Adapter between a spindle and a bought chuck on a pipe-turning machine.

- Chuck: 220 mm across, 75 mm deep, 19 kg. Its back has a centring recess of 170 × 5 mm and three M12 threads on a 194 mm circle.
- Spindle: nose seat 39.94 mm across, for 0.06 mm of play in a 40 mm bore, and 64 mm long, up to a 50 mm shoulder; parallel key 12 × 8 × 50 mm, standing 3 mm out of the shaft.
- A disc of 55 mm, drawn by two screws into the spindle's end, must pull the part against the shoulder.
- Load: a 441 N pipe centred 300 mm ahead of the chuck's back; 65 N m of torque at most.
- The chuck must run true and come off for service.
- Forty are needed a year.

The pipe and chuck bend the joint with 441 × 0.3 + 190 × 0.0375 = 139 N m. Three screws on a 194 mm circle see about 139 / (1.5 × 0.097) = 960 N each, easy for M12, so a 10 mm plate with a long hub is enough.

Turned from solid it would start as an 18 kg disc and end near 4.6 kg. I have it sand-cast in grey iron. The hub is turned first; spigot, face and bore follow in one chucking, so the chuck runs true to the bore. At a sharp inside corner between hub and plate a grey-iron casting is apt to crack, so the corner has a 5 mm fillet, left standing when the hub is turned.

The spigot is 4 mm high in a 5 mm recess, so the flat face seats first. Hub and spigot together measure 65 mm on a 64 mm seat: the end disc presses on the part, not on the shaft. The 80 mm hub leaves 20 mm of wall round the bore. The key's flank carries 3,250 N over 38 × 3 mm, or 29 MPa.

The part in FreeCAD (millimetres):

```python
"""Backplate."""

import math

import FreeCAD as App
import Part
from FreeCAD import Vector

CLEARANCE = {3: 3.4, 4: 4.5, 5: 5.5, 6: 6.6, 8: 9, 10: 11, 12: 13.5}


def circle(diameter, count, start=0):
    turns = [math.radians(start + 360 * k / count) for k in range(count)]
    return [(diameter / 2 * math.cos(a), diameter / 2 * math.sin(a)) for a in turns]


CHUCK_D = 220
RECESS_D = 170
CHUCK_BOLTS = circle(194, 3, 30)
BACKPLATE_T = 10
HUB_D = 80
HUB_L = 61
HUB_FILLET = 5  # keeps the casting from cracking at the hub's root
SPIGOT_H = 4
SEAT_D = 40
SEAT_PLAY = 0.06  # off the spigot, so that it enters the chuck's recess
KEY_W = 12  # DIN 6885 for a shaft of 40
KEY_HUB_DEPTH = 3.3


def rims(shape, z):
    """The circular edges of a shape at height z."""
    return [e for e in shape.Edges if isinstance(e.Curve, Part.Circle) and abs(e.CenterOfMass.z - z) < 1e-4]


plate = Part.makeCylinder(CHUCK_D / 2, BACKPLATE_T)
plate = plate.makeChamfer(1, rims(plate, 0) + rims(plate, BACKPLATE_T))

plate = plate.fuse(Part.makeCylinder(HUB_D / 2, HUB_L)).removeSplitter()
root = [e for e in rims(plate, BACKPLATE_T) if abs(e.Curve.Radius - HUB_D / 2) < 1e-4]
plate = plate.makeFillet(HUB_FILLET, root)

spigot = Part.makeCylinder((RECESS_D - SEAT_PLAY) / 2, SPIGOT_H, Vector(0, 0, -SPIGOT_H))  # centres the chuck
plate = plate.fuse(spigot).removeSplitter()
plate = plate.cut(Part.makeCylinder(SEAT_D / 2, HUB_L + SPIGOT_H + 2, Vector(0, 0, -SPIGOT_H - 1)))
plate = plate.makeChamfer(1, rims(plate, -SPIGOT_H) + rims(plate, HUB_L))

keyway = Part.makeBox(
    SEAT_D / 2 + KEY_HUB_DEPTH, KEY_W, HUB_L + SPIGOT_H + 2, Vector(0, -KEY_W / 2, -SPIGOT_H - 1)
)
bolt_holes = [
    Part.makeCylinder(CLEARANCE[12] / 2, BACKPLATE_T + 2, Vector(x, y, -1)) for x, y in CHUCK_BOLTS
]
plate = plate.cut([keyway] + bolt_holes)

result = plate.removeSplitter()
Part.show(result)
```
